Design the catch that locks a plug into an SFP+ cage and sinks when a slide is pulled. Datum, mm: x from the plug's stop toward the nose, y from the middle, z out from the belly.

- Cage: the tooth starts 2.45 to 2.65 from the stop, 2.6 long, at most 2.65 wide, 0.40 to 0.75 high; lead-in 45° at most. The cage pulls it toward the nose with 90 N.
- Pivot seats: 1.55 wide, centred on x −2.4, roof at z 1.2, y ±(2.6…3.75).
- Slide: two 40° ramps, 1.0 wide, at y ±1.8; foot at x −8.35, z −0.8, rising 1.15 toward the nose. They move 1.6 rearward. At rest the slide's front end is at x −3.0, its top there at z −0.15.
- Spring: 2.3 outside, 1.74 inside, at x 2.6, top at z −1.5.
- Stop: a bridge at x −0.9…0, underside z 0.
- Room: 5.2 wide behind the bridge; ahead, a slot 3.05 wide, to x 5.4 and z −2.95. Never beyond z 3.
- 400,000 a year.

A stiff rocker meets both demands: strong along the pull, easy to turn. It is die-cast zinc, nickel plated over copper, parted at the stubs' axis and, along the tongue, at the tongue's top.

The 1.4 mm stubs lie at z 0.45, close to the line of the pull, so a load at the tooth's mid-height tends to raise the tooth. The tongue is 1.5 thick and about 2.5 wide: 90/3.75 + 90 x 1.075/0.94 = 127 MPa, against a yield near 220. It thickens to 1.8 at the hub. A stub sees 45 x 0.7/0.27 = 117 MPa at its root.

Two cams of 0.5 radius stand 0.1 above the slide, 6.15 behind the pivot. The ramps lift them 1.05, while ramps and spring press the stubs up 0.05 to their roof. This rocks the part 9.3 degrees and sinks the 0.65 tooth to 0.10 below the belly.

The tooth starts at 2.55, mid-range, with a square rear face and a 22 degree lead-in. The back slopes down to z 1.2 at the heel, which therefore rises only to 2.3. A 1.5 mm pip centres the spring.

CAD program (CadQuery, mm):

```python
"""Latch. A rocker: when the slide's ramps lift its cams, its tooth sinks out of the cage's tab."""

from math import radians, tan
import cadquery as cq

TOOTH_X, TOOTH_L, TOOTH_W, TOOTH_H = 2.55, 2.6, 2.55, 0.65  # the catch lies in the middle of the standard's 2.45 to 2.65; plated, it is 2.65 wide at most
CORNER_R = 0.4
FIT = 0.1
DRAFT = 1
CORE_DRAFT = 2
PIP_DRAFT = 10
WAIST_X = 10.7
COVER_H = 1.8
BRIDGE_L = 0.85
BACK_W, BACK_X, DIMPLE_X, DIMPLE_D, DIMPLE_DEPTH = 4.8, (-9.1, -1.5), -8.2, 1.2, 0.2
PIVOT_X = -2.4
PIVOT_Z = 0.45
STUB_D = 1.4
STUB_Y = 3.6
HEEL_Z = 1.2
HUB_X = -3.0
TONGUE_T = 1.5
ROOT_T = 1.8
TOOTH_LAND = 1.0
CAM_X, CAM_Z, CAM_R, CAM_Y, CAM_W = -8.55, -0.2, 0.5, 1.8, 1.0
POCKET_D = 2.8
SPRING_X = 2.6
PIP_D = 1.5
PIP_L = 0.5


def block(x, width, z, draft=CORE_DRAFT):
    """A drafted pad from x[0] to x[1] that narrows from z[0] to z[1]."""
    return (
        cq.Workplane("XY", origin=(sum(x) / 2, 0, z[0]))
        .rect(x[1] - x[0], width)
        .extrude(z[1] - z[0], taper=draft)
    )


def peg(x, d, z, draft=CORE_DRAFT):
    """A drafted round boss or cored hole that narrows from z[0] to z[1]."""
    h = abs(z[1] - z[0])
    cone = cq.Solid.makeCone(
        d / 2, d / 2 - h * tan(radians(draft)), h, cq.Vector(x, 0, z[0]), cq.Vector(0, 0, z[1] - z[0])
    )
    return cq.Workplane(obj=cone)


def tooth_plan(x):
    """The tongue from x to the tooth's point, seen from above."""
    side, land, tip = TOOTH_W / 2, TOOTH_X + TOOTH_LAND, TOOTH_X + TOOTH_L
    points = [(x, -side), (land, -side), (tip, -CORNER_R), (tip, CORNER_R), (land, side), (x, side)]
    return cq.Workplane("XY").polyline(points).close()


def profile(points, half_width):
    """A prism with the given side view, half_width to each side of the middle."""
    return cq.Workplane("XZ").polyline(points).close().extrude(half_width, both=True)


# The back, between the pivot seats, and under it the hub
latch = block(BACK_X, BACK_W, (PIVOT_Z, COVER_H))
latch = latch.union(block((HUB_X, BACK_X[1]), BACK_W, (PIVOT_Z, -ROOT_T)))

# The tongue, with the SFP latch post on it: square toward the stop, sloped toward the nose
latch = latch.union(tooth_plan(PIVOT_X).extrude(-ROOT_T, taper=CORE_DRAFT))
latch = latch.union(tooth_plan(TOOTH_X).extrude(TOOTH_H, taper=DRAFT))
for points in (
    [(TOOTH_X + TOOTH_L, 0), (TOOTH_X + TOOTH_L, TOOTH_H), (TOOTH_X + TOOTH_LAND, TOOTH_H)],
    [(-BRIDGE_L, -ROOT_T), (WAIST_X, -ROOT_T), (WAIST_X, -TONGUE_T), (SPRING_X - POCKET_D / 2, -TONGUE_T)],
    # Room to rock: the heel keeps clear of a plug in the port opposite, and the hub of the slider
    [(BACK_X[0], HEEL_Z), (PIVOT_X, COVER_H), (BACK_X[0], COVER_H)],
    [(HUB_X, PIVOT_Z), (HUB_X, -ROOT_T), (PIVOT_X, -ROOT_T)],
):
    latch = latch.cut(profile(points, BACK_W))
latch = latch.cut(peg(DIMPLE_X, DIMPLE_D, (COVER_H, HEEL_Z + FIT - DIMPLE_DEPTH), PIP_DRAFT))

# The tongue's gusset, stubs, cams and the spring's pip
gusset = [(PIVOT_X, 0), (BACK_X[1] + PIVOT_Z, 0), (BACK_X[1], PIVOT_Z), (PIVOT_X, PIVOT_Z)]
latch = latch.union(profile(gusset, TOOTH_W / 2))
latch = latch.union(
    cq.Workplane("XZ").center(PIVOT_X, PIVOT_Z).circle(STUB_D / 2).extrude(STUB_Y, both=True)
)
for y in (-CAM_Y, CAM_Y):
    latch = latch.union(
        cq.Workplane("XZ", origin=(CAM_X, y, (CAM_Z + PIVOT_Z) / 2))
        .slot2D(PIVOT_Z - CAM_Z + 2 * CAM_R, 2 * CAM_R, 90)
        .extrude(CAM_W / 2, both=True)
    )
latch = latch.union(peg(SPRING_X, PIP_D, (-TONGUE_T, -TONGUE_T - PIP_L), PIP_DRAFT))

result = latch
```
